Staff change this drone's battery at the tail with one hand and no tools. Design what carries it, holds it in and closes the opening. Datum: craft centre at floor level, y to the nose, z up.

- Pack: 250 g, 58 x 18.5 mm, cells from y -44 to 47. Its upper part continues 48 mm wide to y -59, above z 65. The socket is at the nose end, centred at z 66.
- Bay: 62.1 mm wide up to z 70.35, then 59 mm, roof z 77.65. It has rails at x ±13, 4 mm wide, tops z 55.8, each notched just forward of y -51.1.
- Bay floor: z 53 to 54.5, with a slot 21 mm wide from the tail to y -12.
- Battery inlet, the fixed plug that the pack's socket meets: 16 mm wide, 8.2 mm high, centred at x 0, z 66, its mouth at y 47.5.
- Tail opening: 65.7 mm wide, top z 77.65, to be filled flush.

A tail-first bump pushes the battery out with 17 N. The pack may swell by a tenth of its height. 100 a year.

One hand has to release and pull in the same move, so carrier, end panel and latch are one sintered PA12 part. It is built floor down, which lays the latch tongue along the layers.

The floor is 1 mm and the sides 1.5 mm, open at the top so that the pack can swell. It runs on the rails with 0.35 mm of play a side, and its nose end has a 2 mm chamfer to find the bay.

The tongue lies in the floor slot, 18 mm wide, 2.2 mm thick and 40 mm long. A fingertip in the pocket under the panel lifts its end 2.8 mm, 4 degrees, to a stop, then pulls on the panel. The strain at the root is about 0.6%. Two barbs, 30.5 mm from the root, rise about 1.8 mm as the tongue bends, and so clear their 1.4 mm catch. They bear on 2 x 3.5 x 1.4 = 9.8 mm², so 17 N gives 1.7 MPa.

The model, in CadQuery:

```python
"""Battery tray."""

from math import cos, radians, sin
import cadquery as cq

WALL = 1.5
PLAY = 0.2
BELLY_Z = 53
ARM_HALF = 7.5                                  # half width of an arm in plan
TAIL_Y = -66
END_HALF, END_R, ROOT_AT = 27, 16, 66
TUB = (((0, -67.5), 150), ((34.5, -64), 13), ((39, 0), 500), ((35.5, 66.5), 13), ((0, 70), 150))   # corners and radii at its top
TUB_TOP, TUB_TAPER, TUB_R, FLARE_R = 79.5, 4, 8, 8
PANEL_W, PANEL_TOP, PANEL_R, PANEL_Y = 65, 77.3, 9.5, -54       # end panel of the battery
CELL_W = 58
CELL_R = 4
CELL_TAIL = -44
CELL_NOSE = 47
STEP_W, STEP_Z, STEP_TAIL = 48, 65, -59         # the pack's protection board lies in a step, over the latch
SLED_Z, SLED_T, SLED_WALL, SLED_TOP, SLED_R, SLED_LEAD = 55.8, 1, 1.5, 70, 5, 2
SLED_HALF, SLED_NOSE = CELL_W / 2 + PLAY + SLED_WALL, CELL_NOSE + PLAY + SLED_LEAD + 0.5
RAIL_X = 13
LATCH_ROOT, LATCH_KEEL, LATCH_W, LATCH_T, LATCH_Z = -20, 7, 18, 2.2, BELLY_Z + 0.2
LATCH_KNEE, LATCH_FACE, LATCH_TIP, PAD_Z = CELL_TAIL - 1, -50.5, -60, 58.5      # the tongue steps up to a pad at the back of the finger pocket
LATCH_CATCH = 1.4
LATCH_SWING = 4
BARB_W = 3.5
POCKET_W = 31
INLET_Z = 66
INLET_W = 16
INLET_H = 8.2
FAR = 400


def on_arm(along, across=0, heading=45):
    """The point so far along an arm and so far to its left."""
    a = radians(heading)
    return along * cos(a) - across * sin(a), along * sin(a) + across * cos(a)


def block(x0, x1, y0, y1, z0, z1):
    return cq.Workplane().box(x1 - x0, y1 - y0, z1 - z0, centered=False).translate((x0, y0, z0))


def rounded_outline(corners, inset=0):
    """An outline from its corners, each with its radius."""
    outline = cq.Face.makeFromWires(cq.Wire.makePolygon([cq.Vector(*p, 0) for p, _ in corners], close=True))
    for p, r in corners:
        if r:
            outline = outline.fillet2D(r, cq.NearestToPointSelector((*p, 0)).filter(outline.Vertices()))
    wire = outline.outerWire()
    if inset:
        wire = wire.offset2D(-inset)[0]
    return cq.Sketch().face(wire)


def plan():
    """The tail of the body from above, as far as the roots of the arms."""
    x, y = on_arm(ROOT_AT, ARM_HALF)
    tail = [((-END_HALF, TAIL_Y), END_R), ((END_HALF, TAIL_Y), END_R), ((x, -y), 0), ((-x, -y), 0)]
    return rounded_outline(tail)


def tub(inset=0):
    """The belly: barrel-sided, tapered, and flaring out into the undersides of the arms."""
    top = TUB_TOP + inset
    corners = [*TUB, *(((-x, y), r) for (x, y), r in reversed(TUB) if x)]
    return (
        cq.Workplane(origin=(0, 0, top))
        .placeSketch(rounded_outline(corners, inset))
        .extrude(-(TUB_TOP - BELLY_Z), taper=TUB_TAPER)
        .union(cq.Workplane(origin=(0, 0, top)).box(120, 180, 2, centered=(True, True, False)))
        .faces("<Z").edges().fillet(TUB_R - inset)
        .edges(cq.selectors.BoxSelector((-50, -80, top - 0.01), (50, 80, top + 0.01))).fillet(FLARE_R + inset)
    )


def panel_zone():
    """The end of the tub that belongs to the battery."""
    return (
        cq.Workplane("XZ", origin=(0, PANEL_Y, PANEL_TOP - 25))
        .placeSketch(cq.Sketch().rect(PANEL_W, 50).vertices().fillet(PANEL_R))
        .extrude(30)
    )


def trough(half, under, top, radius):
    """A section across the bay, with round lower corners."""
    return rounded_outline([((-half, under), radius), ((half, under), radius), ((half, top), 0), ((-half, top), 0)])


def across_bay(y):
    return cq.Workplane("XZ", origin=(0, y, 0))


def battery_latch():
    """A tongue under the tray, with a pad and two barbs. One fingertip in the pocket presses the pad up to its stop, hooks behind the end panel and draws the battery"""
    top, barb_z = LATCH_Z + LATCH_T, SLED_Z - LATCH_CATCH
    tongue = rounded_outline([
        ((LATCH_ROOT + LATCH_KEEL - 2, LATCH_Z), 0),
        ((LATCH_ROOT + LATCH_KEEL, SLED_Z + 0.5), 0),
        ((LATCH_ROOT, SLED_Z + 0.5), 0),
        ((LATCH_ROOT, top), 0.8),
        ((LATCH_KNEE, top), 0),
        ((LATCH_KNEE, PAD_Z + LATCH_T), 0),
        ((LATCH_TIP, PAD_Z + LATCH_T), 0),
        ((LATCH_TIP, PAD_Z), 0),
        ((LATCH_KNEE - LATCH_T, PAD_Z), 1.5),
        ((LATCH_KNEE - LATCH_T, LATCH_Z), 3),
    ])
    latch = cq.Workplane("YZ").placeSketch(tongue).extrude(LATCH_W / 2, both=True)
    latch = latch.union(
        block(-RAIL_X, RAIL_X, LATCH_FACE, LATCH_KNEE, PAD_Z - 1, PAD_Z + LATCH_T)
        .cut(block(-LATCH_W / 2, LATCH_W / 2, -FAR, LATCH_KNEE - 1, 0, PAD_Z))
    )
    for s in (-1, 1):
        barb = (
            cq.Workplane("YZ", origin=(s * RAIL_X, 0, 0))
            .polyline([(LATCH_FACE, barb_z), (LATCH_FACE + 1.5, barb_z), (LATCH_KNEE, SLED_Z + 0.8),
                       (LATCH_KNEE, PAD_Z + LATCH_T), (LATCH_FACE, PAD_Z + LATCH_T)])
            .close()
            .extrude(BARB_W / 2, both=True)
        )
        latch = latch.union(barb)
    return latch


def make_battery_tray():
    floor, half = SLED_Z + SLED_T, CELL_W / 2 + PLAY
    stop = PAD_Z + LATCH_T + (LATCH_ROOT - LATCH_TIP) * sin(radians(LATCH_SWING))
    sled = (
        across_bay(PANEL_Y - 0.5)
        .placeSketch(trough(SLED_HALF, SLED_Z, SLED_TOP, SLED_R))
        .extrude(PANEL_Y - 0.5 - SLED_NOSE)
        .faces(">Y").edges().chamfer(SLED_LEAD)
    )
    hollow = (
        across_bay(CELL_NOSE + PLAY)
        .placeSketch(trough(half, floor, PANEL_TOP + 1, CELL_R))
        .extrude(CELL_NOSE + PLAY - PANEL_Y)
        .union(tub(WALL).intersect(block(-half + 1, half - 1, -FAR, PANEL_Y, floor, PANEL_TOP - WALL - 1)))
        .union(block(-STEP_W / 2 - PLAY, STEP_W / 2 + PLAY, STEP_TAIL - PLAY, PANEL_Y, STEP_Z, PANEL_TOP + 1))
        .cut(block(-FAR, FAR, -FAR, PANEL_Y - 1, stop, stop + 1.3))      # shelf that stops the latch
        .cut(block(-FAR, FAR, CELL_TAIL - PLAY - SLED_WALL, CELL_TAIL - PLAY, floor, stop))      # wall behind the cells
    )
    end_panel = tub().intersect(cq.Workplane().placeSketch(plan()).extrude(FAR)).intersect(panel_zone())
    return (
        end_panel
        .union(sled)
        .cut(hollow)
        # Notch for the inlet, finger pocket, and room for the latch
        .cut(block(-INLET_W / 2 - 1.2, INLET_W / 2 + 1.2, CELL_NOSE, FAR, INLET_Z - INLET_H / 2 - 1.2, FAR))
        .cut(block(-POCKET_W / 2, POCKET_W / 2, LATCH_TIP - 0.6, LATCH_ROOT, BELLY_Z - 1, stop))
        .union(block(-POCKET_W / 2 - 1, POCKET_W / 2 + 1, LATCH_TIP - 4.5, LATCH_TIP - 0.6, floor - 1, stop).intersect(tub(0.5)))       # the face that the finger pulls on
        .union(battery_latch())
    )


result = make_battery_tray()
```
